A panel-washing robot is carried by two people, one at each side of its box. The same grip also serves on the two brush modules.

- Lifting load: 250 N upward at the middle of the grip.
- Box side: 3 mm wall with two M6 clearance holes, 144 mm apart on a level line. That line is the datum. Screws come from inside and reach 8 mm beyond the wall.
- Above the line: the lid's skirt ends 12 mm up and stands 3 mm out from the wall.
- Below the line: a moving rubber track, its top 13 mm down, begins 10.5 mm out from the wall and is 100 mm wide.
- A gloved hand needs 30 mm all round the grip.
- Brush module: flat 3 mm flange with the same hole spacing; screws reach 9 mm.
- Wet outdoor use, bare hands.
- 1,200 a year.

The grip has to leave the wall in the narrow gap between lid and track, then rise clear of both. I bend it from one 11 mm rod of 304 stainless, polished; it needs no coating that hands would wear off.

Each leg runs straight out at first, passing under the skirt, and then cranks up by 50°. The bar ends up 46 mm out and 29 mm above the screws. That leaves 37 mm over the track and 38 mm to the lid's edge. All bends have a 17 mm radius.

Both ends are tapped M6, 11 mm deep, so no screw shows outside. The rod leaves 2.5 mm of wall round the thread. Half the load on a 46 mm lever gives 5.8 N m at each foot; over the tapped section that is 5,800 / 119 = 49 MPa.

CAD program (FreeCAD, mm):

```python
"""Handle. The origin lies on the wall's outer face, midway between the two screws; x runs along their line, y up and z out from the wall."""

import math
import FreeCAD as App
import Part
from FreeCAD import Vector

Z = Vector(0, 0, 1)
SIDES = (1, -1)
PITCH = {3: 0.5, 4: 0.7, 5: 0.8, 6: 1, 8: 1.25}  # ISO metric coarse
HANDLE_ROD = 11
HANDLE_SPAN = 144
HANDLE_LEG = 22
HANDLE_RISE = 38
HANDLE_CRANK = 50
HANDLE_BEND = 17


def along(point, length, degrees):
    return point[0] + length * math.cos(math.radians(degrees)), point[1] + length * math.sin(math.radians(degrees))


def both_ways(*corners):
    """The corners and their mirror images about x = 0."""
    return [*corners, *[Vector(-c.x, c.y, c.z) for c in reversed(corners)]]


def rounded(points, radius):
    """An open wire through points, with its corners rounded."""
    edges, start = [], points[0]
    for before, corner, after in zip(points, points[1:], points[2:]):
        u = (before - corner).normalize()
        v = (after - corner).normalize()
        half = u.getAngle(v) / 2
        first = corner + u * (radius / math.tan(half))
        last = corner + v * (radius / math.tan(half))
        middle = corner + (u + v).normalize() * (radius / math.sin(half) - radius)
        edges.append(Part.LineSegment(start, first).toShape())
        edges.append(Part.Arc(first, middle, last).toShape())
        start = last
    edges.append(Part.LineSegment(start, points[-1]).toShape())
    return Part.Wire(edges)


def tapped(size, depth, place, up):
    """A blind thread down from place, with its tap drill three pitches deeper."""
    pitch = PITCH[size]
    core, end = round((size - pitch) * 20) / 20, depth + 3 * pitch
    down = up * -1
    thread = Part.makeCylinder(size / 2, depth, place, down)
    drill = Part.makeCylinder(core / 2, end, place, down)
    tip = Part.makeCone(core / 2, 0, 0.3 * core, place + down * end, down)
    return thread.multiFuse([drill, tip]).removeSplitter()


HANDLE_THREAD = 11

knee = along((HANDLE_LEG, 0), HANDLE_RISE, HANDLE_CRANK)
leg = [
    Vector(HANDLE_SPAN / 2, 0, 0),
    Vector(HANDLE_SPAN / 2, 0, HANDLE_LEG),
    Vector(HANDLE_SPAN / 2, knee[1], knee[0]),
]
path = rounded(both_ways(*leg), HANDLE_BEND)
profile = Part.Wire([Part.makeCircle(HANDLE_ROD / 2, leg[0], Z)])
handle = path.makePipeShell([profile], True, False)
for e in SIDES:
    handle = handle.cut(tapped(6, HANDLE_THREAD, Vector(e * HANDLE_SPAN / 2, 0, 0), Z * -1))

result = handle
Part.show(result)
```
